A robot forearm ends in a roll drive; beyond it a wrist pitches ±120°. Your part links them and houses the pitch drive. Origin: pitch axis, mid-plane; x forward, y left, z up.

- Rear: hub spigot 46 × 10, shoulder at x -138, four radial M4 threads at x -133, along y and z.
- Middle: wrist 54 wide, sweeping 50 behind the axis.
- Right, seats at y -33: gear body 54, flange 70, four M3 on 64; motor 32 × 72 at x -79.5, M3 on a 29 square, plugs 8.5 behind. Belt 20.9 across, from y -44.2; pulleys end at y -50.9.
- Left, seat at y 33: journal 43, flange 58, four M3 on 51.
- Both sides: flat lid, M3 at x -50, z ±15.
- Top: M12 × 1 socket at x -104.

A 4 mm cable enters through the hub. Peak torques: roll 30 N m, pitch 19. Eight a year.

Motor, belt and cable all run inside, so the fork must be hollow, with pockets opening to both sides. I sand cast it in A356 over a core and machine only seats, threads, faces and a lane for the belt.

The slot is 56 wide, 1 mm clear of the wrist each side, and ends 54 behind the axis in a nearly round bottom that spares the cheeks' roots a sharp corner. From the slot to the seats at 33 each cheek is 5 thick at mid-height and, as the slot widens by 1.2° of draft, 4.5 at the gear's screws: 1.5 diameters, enough for M3 threads. The sides end at 51.5, which leaves 0.6 between pulleys and lid.

The motor lies in a cored hole of 34, with a slot beside it for its lead. The belt must pass between the lid's two screw lugs, so a 24 mm lane is milled there: 1.5 mm clear each side, and 1.5 of metal left beside the threads. That is tight, but the lugs can't move.

Four M4 screws in the 46 socket carry the roll torque: 30 / (4 × 0.023) = 326 N each.

CAD program (build123d, mm):

```python
"""Fork."""

import math
from dataclasses import dataclass
from build123d import *

PITCH = {3: 0.5, 4: 0.7, 5: 0.8, 6: 1, 8: 1.25, 10: 1.5, 12: 1.75}
CLEARANCE = {3: 3.4, 4: 4.5, 5: 5.5, 6: 6.6, 8: 9, 10: 11}
COUNTERBORE = {3: 6.2, 4: 7.8, 5: 9.5, 6: 11.2}
LEAD_IN = 0.5
DOWEL_L, DOWEL_SET = 10, 3  # its length, and how much of it sits in the hub or fitting
DOWEL_PLAY = 0.02
CAST_WALL = 4
BOARD_T = 1.6
RING_W = 3
RING_LIP = 0.8
SPACER_T, THERMAL_PAD_T = 4.5, 0.3  # they lead the board's heat into brake, carrier and housing
BOARD_GAP = SPACER_T + THERMAL_PAD_T
READ_GAP = 1.3  # from each face of the board to its encoder ring: the chip's 0.9, and 0.4 of air
NOTCH_W, PLUG_H = 6, 7.3  # the cable's way through the board's rim; a mated plug's height


@dataclass(frozen=True)
class Tail:
    """What sits behind a motor: bearing, brake, encoder rings, board and cable sleeve."""
    name: str
    bearing: str
    shaft: float
    bearing_d: float
    bearing_w: float
    shaft_bore: float
    sleeve: float
    brake_d: float
    brake_l: float
    pcd: float
    screw: float
    board_d: float
    lead_r: float
    lead_d: float
    lead_pitch: float
    solder_hole: float
    plug_r: float
    ring_d: float
    sensor_r: float
    sleeve_bore: float
    journal: tuple  # the sleeve's bearing: bore, outside, width
    nut: tuple  # on the sleeve's end: thread, pitch, across the flats, thickness

    neck = property(lambda t: t.journal[0] + 1.4)  # what bears on that bearing's inner ring
    notch_r = property(lambda t: (t.brake_d + NOTCH_W) / 2)
    lead_hole = property(lambda t: t.lead_d + 1.4)


@dataclass(frozen=True)
class Drive:
    """A joint size. z = 0 is the seat of the gear's flange, and the output looks along +z."""
    name: str
    tail: Tail
    barrel: float
    flange: float
    flange_t: float
    flange_pcd: float
    flange_m: int
    flange_n: int
    body: float
    depth: float
    out_z: float
    out_d: float
    out_pcd: float
    out_m: int
    out_n: int
    collar: float
    seal_t: float
    motor_d: float
    stack: float
    winding: float
    gap_d: float
    rotor_bore: float
    spigot: float
    spigot_l: float
    radial_m: int
    radial_grip: float
    branch_d: float
    branch_l: float
    throw: float
    back: float
    cap_h: float
    ratio: int
    dowel: int = 0
    dowel_pcd: float = 0

    seam = property(lambda s: s.out_z + s.seal_t)
    next_z = property(lambda s: s.seam + 1)
    branch_z = property(lambda s: s.next_z - s.throw)
    rear_z = property(lambda s: s.branch_z - s.back)
    cup = property(lambda s: s.body + 4)
    spline = property(lambda s: s.body - 14.4)
    can = property(lambda s: s.motor_d + 6)
    mouth = property(lambda s: s.barrel - 17)
    cap_pcd = property(lambda s: s.barrel - 9)
    stack_z = property(lambda s: -s.depth - 1 - s.winding - s.stack)
    wall_z = property(lambda s: s.stack_z - s.winding - 1)
    carrier_z = property(lambda s: s.wall_z - 1 - s.tail.bearing_w)
    brake_z = property(lambda s: s.carrier_z - s.tail.brake_l)
    board_z = property(lambda s: s.brake_z - BOARD_GAP)
    shaft_z = property(lambda s: s.board_z + READ_GAP + RING_LIP)
    plug_z = property(lambda s: s.board_z - BOARD_T - PLUG_H)
    sleeve_z = property(lambda s: s.board_z - BOARD_T - READ_GAP - RING_W)
    nut_z = property(lambda s: s.sleeve_z - s.tail.nut[3])
    loop_z = property(lambda s: max(s.sleeve_z - s.tail.plug_r / 2, s.rear_z - s.cap_h + 5.5))


SLIM = Tail("slim", "6803", shaft=17, bearing_d=26, bearing_w=5, shaft_bore=13, sleeve=12, brake_d=46, brake_l=10, pcd=40, screw=22, board_d=56,
            lead_r=24.5, lead_d=1.8, lead_pitch=4.2, solder_hole=0.85, plug_r=19, ring_d=30, sensor_r=11.2, sleeve_bore=7.5, journal=(10, 15, 3), nut=(10, 0.75, 12, 2))
SMALL = Drive("small", SLIM, barrel=74, flange=70, flange_t=5, flange_pcd=64, flange_m=3, flange_n=4, body=54, depth=12.5, out_z=11, out_d=45, out_pcd=32, out_m=4, out_n=4, collar=62, seal_t=3,
              motor_d=50, stack=8, winding=3.5, gap_d=35, rotor_bore=26, spigot=46, spigot_l=10, radial_m=4, radial_grip=5, branch_d=66, branch_l=42, throw=42, back=36, cap_h=9, ratio=100)
WRIST_X = 376
BAND = (94, 90)
FORK_X = 238
FORK_REAR = 89
FORK_SLOT = 54
FORK_SLOT_R = 22
FORK_TAPER = 16
FORK_LENGTH = WRIST_X - FORK_X
TOOL_SOCKET_X = -104


@dataclass(frozen=True)
class Cheeks:
    """The fork of a short arm's joint, in distances from its middle plane, with the trunnion that lies opposite the drive."""
    name: str
    gap: float
    floor: float
    rim: float
    cover: float
    outline: tuple
    crown: tuple
    lugs: tuple
    bearing: tuple
    neck: float
    flange: float
    pcd: float
    m: int
    count: int = 4
    crease: float = 0  # below this height the cover's face slopes in

    link = property(lambda s: s.gap - 1)  # half the width of the link between the cheeks


WRIST = Cheeks("wrist", 28, 33, 51.5, 3, ((0, 0, 41), (-110, 32, 12), (-110, -32, 12)), (), ((-50, 15), (-50, -15)), (40, 52, 7), 43, 58, 51, 3)


@dataclass(frozen=True)
class BeltDrive:
    """A servo motor across the link, a toothed belt under the cover, and a strain wave gear in the cheek."""
    name: str
    cheeks: Cheeks
    gear: Drive
    out_pcd: float
    pilot: float
    centres: float
    teeth: int  # of each pulley
    belt_w: float
    motor_d: float
    motor_l: float
    motor_holes: float
    ratio: int
    drop: float = 0  # the motor's pulley sits this much deeper than the gear's

    out_y = property(lambda s: s.cheeks.link - s.pilot)
    inner_y = property(lambda s: s.cheeks.link + 10)
    out_screws = property(lambda s: circle_of(s.out_pcd, s.gear.out_n, 45))
    rear_y = property(lambda s: s.cheeks.floor + s.gear.flange_t + 5)
    back_y = property(lambda s: s.cheeks.floor - s.motor_l)  # the motor's back, under the left cover
    pulley_d = property(lambda s: round(s.teeth * BELT_PITCH / math.pi - 2 * BELT_CORD, 1))
    pulley_w = property(lambda s: s.belt_w + 2 * PULLEY_SIDE)
    belt_l = property(lambda s: 2 * s.centres + s.teeth * BELT_PITCH)
    gear_pulley_y = property(lambda s: s.rear_y + 0.5)
    motor_pulley_y = property(lambda s: s.gear_pulley_y - s.drop)


WRIST_BELT = BeltDrive("wrist", WRIST, SMALL, out_pcd=30, pilot=2.5, centres=79.5, teeth=20, belt_w=6, motor_d=32, motor_l=72, motor_holes=29, ratio=100)
BELT_PITCH = 3
BELT_CORD = 0.38
PULLEY_SIDE = 0.7
BELT_LANE, BELT_LANE_R = 24, 6  # milled between the lugs in the fork's right cheek
LEAD_SLOT, LEAD_SLOT_REACH = 10, 8.5  # in the left wall, beside the servo; the lead is laid in it before the servo goes in
UP = (Align.CENTER, Align.CENTER, Align.MIN)
CENTRE = ((0, 0),)
RIGHT = Plane.XZ  # looks along -y: a short arm's drive side
LEFT = Plane((0, 0, 0), x_dir=(-1, 0, 0), z_dir=(0, 1, 0))
AHEAD = Plane.YZ


def polar(r, angle):
    return r * math.cos(math.radians(angle)), r * math.sin(math.radians(angle))


def circle_of(pcd, count, start=0, at=(0, 0)):
    return [(at[0] + x, at[1] + y) for x, y in (polar(pcd / 2, start + 360 * k / count) for k in range(count))]


def corners(w, h, at=(0, 0)):
    return [(at[0] + i * w / 2, at[1] + j * h / 2) for i, j in ((1, 1), (-1, 1), (-1, -1), (1, -1))]


def on_side(side, points):
    """Points (x, z) of a link, as they lie on its RIGHT or LEFT plane."""
    return [(x * side.x_dir.X, z) for x, z in points]


def rod(d, z0, z1, plane=Plane.XY, at=CENTRE, mode=Mode.ADD):
    with Locations(*[plane.location * Pos(x, y, min(z0, z1)) for x, y in at]):
        Cylinder(d / 2, abs(z1 - z0), align=UP, mode=mode)


def bore(d, z0, z1, plane=Plane.XY, at=CENTRE):
    rod(d, z0, z1, plane, at, Mode.SUBTRACT)


def tap(m, top, depth, plane=Plane.XY, at=CENTRE):
    """Blind threads down from top, drilled three pitches deeper."""
    bore(m, top, top - depth, plane, at)
    bore(m - PITCH[m], top, top - depth - 3 * PITCH[m], plane, at)


def counterbore(m, top, seat, bottom, plane=Plane.XY, at=CENTRE):
    bore(COUNTERBORE[m], top, seat, plane, at)
    bore(CLEARANCE[m], seat, bottom, plane, at)


def seat(d, top, bottom, plane=Plane.XY, at=CENTRE):
    """A fitting bore with its lead-in."""
    bore(d, top, bottom, plane, at)
    with Locations(*[plane.location * Pos(x, y, top - LEAD_IN) for x, y in at]):
        Cone(d / 2, d / 2 + LEAD_IN, LEAD_IN, align=UP, mode=Mode.SUBTRACT)


def hull(circles, inset=0.0):
    """The face inside a band stretched round circles (x, y, radius), which are listed anticlockwise."""
    discs = [(Vector(x, y), r - inset) for x, y, r in circles]
    normals = []
    for (p, r), (q, s) in zip(discs, discs[1:] + discs[:1]):
        way = (q - p).normalized()
        lean = (r - s) / (q - p).length
        normals.append(way * lean + Vector(way.Y, -way.X) * math.sqrt(1 - lean**2))
    edges = []
    for k, (p, r) in enumerate(discs):
        (q, s), arrive, leave = discs[(k + 1) % len(discs)], normals[k - 1], normals[k]
        edges.append(Edge.make_tangent_arc(p + arrive * r, Vector(-arrive.Y, arrive.X), p + leave * r))
        edges.append(Edge.make_line(p + leave * r, q + leave * s))
    return Face(Wire(edges))


def prism(face, plane, z0, z1, mode=Mode.ADD):
    add(Solid.extrude(plane.offset(min(z0, z1)) * face, plane.z_dir * abs(z1 - z0)), mode=mode)


def holed(outline, holes=()):
    """A flat blank: an outline less round holes, given as (diameter, centres)."""
    with BuildSketch() as blank:
        add(outline)
        for d, centres in holes:
            with Locations(*centres):
                Circle(d / 2, mode=Mode.SUBTRACT)
    return blank.sketch


def oblong(w, h, at=(0, 0), r=0):
    face = Face(Wire.make_polygon(corners(w, h, at)))
    return face.fillet_2d(r, face.vertices()) if r else face


def flange_screws(s):
    return circle_of(s.flange_pcd, s.flange_n, 180 / s.flange_n)


def dowels(s):
    return circle_of(s.dowel_pcd, 2)


def radial_planes(s, frame, start=45):
    """Four planes that look outward from a socket's axis, through its screws; the socket's mouth is the frame's origin and looks along z."""
    return [Plane(frame * Pos(0, 0, -s.spigot_l / 2) * Rot(0, 0, start + 90 * k) * Rot(0, 90, 0)) for k in range(4)]


def socket(s, frame, outside, start=45):
    """The bore for a hub or a tube's fitting, its ring of sunk screws, and the holes of its dowels."""
    seat(s.spigot, 0, -s.spigot_l - 0.5, Plane(frame))
    if s.dowel:
        bore(s.dowel + DOWEL_PLAY, 0, DOWEL_SET - DOWEL_L - 1, Plane(frame), dowels(s))
    for plane in radial_planes(s, frame, start):
        counterbore(s.radial_m, outside / 2 + 1, s.spigot / 2 + s.radial_grip, s.spigot / 2 - 1, plane)


STOCK = 1.5  # on the machined faces of a casting


def cheek_pockets(c, reach):
    """The cored pockets under the two covers, less the lugs of the covers' screws."""
    floor = holed(hull(c.outline, CAST_WALL), [(9, c.lugs)]).faces()[0]
    prism(floor, RIGHT, c.floor + STOCK, c.rim + reach)
    prism(floor, RIGHT, -c.floor - STOCK, -c.rim - reach)


def cheek_seat(c, side, z, spot, neck, m, screws):
    """Spot face, bore and threads for a gear, hub or trunnion in one cheek."""
    bore(spot, c.floor, c.rim, side, [(0, z)])
    seat(neck, c.floor, c.gap - 1, side, [(0, z)])
    bore(m, c.floor, c.gap - 1, side, [(x, y + z) for x, y in screws])


def cover_threads(c):
    for side in (RIGHT, LEFT):
        tap(3, c.rim, 7, side, on_side(side, c.lugs))


def trunnion_screws(c):
    return circle_of(c.pcd, c.count, 90 - 180 / c.count)


def belt_plane(b, joint, motor):
    """On the arm's middle plane at the joint: z looks to the right, x toward the motor."""
    return Plane((joint[0], 0, joint[1]), x_dir=(motor[0] - joint[0], 0, motor[1] - joint[1]), z_dir=(0, -1, 0))


WRIST_PLANE = belt_plane(WRIST_BELT, (0, 0), (-WRIST_BELT.centres, 0))


def servo_way(b, plane):
    """The cored hole for a servo, and the slot for its lead from the link's hollow to the left cheek's pocket."""
    c, reach = b.cheeks, b.motor_d / 2 + LEAD_SLOT_REACH
    rod(b.motor_d + 2, -c.rim, c.rim, plane, [(b.centres, 0)])
    prism(oblong(reach, LEAD_SLOT, (b.centres + reach / 2, 0), 4), plane, 0, -c.rim)


def motor_screws(b):
    return corners(b.motor_holes, b.motor_holes, (b.centres, 0))


def motor_spot(b):
    return math.ceil(b.motor_holes * math.sqrt(2)) + 9


def belt_seats(b, plane):
    c, s = b.cheeks, b.gear
    cheek_seat(c, plane, 0, s.flange + 1, s.body, s.flange_m, flange_screws(s))
    bore(motor_spot(b), c.floor, c.rim, plane, [(b.centres, 0)])
    tap(3, c.floor, 7, plane, motor_screws(b))


FORK_SOCKET = Pos(-FORK_LENGTH, 0, 0) * Rot(0, -90, 0)


def fork_plan(stock=0):
    rim, narrow = WRIST.rim + stock, BAND[1] / 2 - 1
    slope = (WRIST.rim - narrow) / FORK_TAPER
    side = [(-FORK_LENGTH - stock, stock * slope - narrow), (FORK_TAPER - FORK_LENGTH + stock / slope, -rim), (60, -rim)]
    return Face(Wire.make_polygon(side + [(x, -y) for x, y in side[::-1]]))


def fork_body(stock=0):
    c = WRIST
    with BuildPart() as slot:
        extrude(oblong(200, 2 * c.gap, (100 - FORK_SLOT, 0), FORK_SLOT_R), amount=60, taper=-1.2)
        mirror(about=Plane.XY)
    with BuildPart() as body:
        prism(hull([c.outline[0], (-FORK_LENGTH - 4, 0, FORK_REAR / 2 + 0.5)]), RIGHT, -60, 60)
        prism(fork_plan(stock), Plane.XY, -60, 60, Mode.INTERSECT)
        add(slot.part, mode=Mode.SUBTRACT)
    return body.part


def fork_room(reach=STOCK):
    c = WRIST
    with BuildPart() as room:
        cheek_pockets(c, reach)
        prism(oblong(FORK_LENGTH - FORK_SLOT - 20, 2 * c.gap - 8, (-(FORK_LENGTH + FORK_SLOT - 10) / 2, 0), 8), Plane.XY, -36, 36)
        servo_way(WRIST_BELT, WRIST_PLANE)
        rod(c.neck - 2 * STOCK, -c.rim, c.rim, RIGHT)
        rod(SMALL.spigot - 2 * STOCK, -FORK_LENGTH - reach, 18 - FORK_LENGTH, AHEAD)
    return room.part


TOOL_SOCKET_Z = 42.5


def belt_lane():
    return oblong(BELT_LANE, BELT_LANE, (WRIST.lugs[0][0], 0), BELT_LANE_R)


c = WRIST
with BuildPart() as fork:
    add(fork_body())
    add(fork_room(), mode=Mode.SUBTRACT)
    socket(SMALL, FORK_SOCKET, 2 * c.rim, 0)
    belt_seats(WRIST_BELT, WRIST_PLANE)
    prism(belt_lane(), RIGHT, WRIST_BELT.rear_y, c.rim, Mode.SUBTRACT)
    cheek_seat(c, LEFT, 0, c.flange + 1, c.neck, c.m, trunnion_screws(c))
    cover_threads(c)
    bore(20, TOOL_SOCKET_Z, 50, at=[(TOOL_SOCKET_X, 0)])
    bore(12, 35, TOOL_SOCKET_Z, at=[(TOOL_SOCKET_X, 0)])

result = fork.part
```
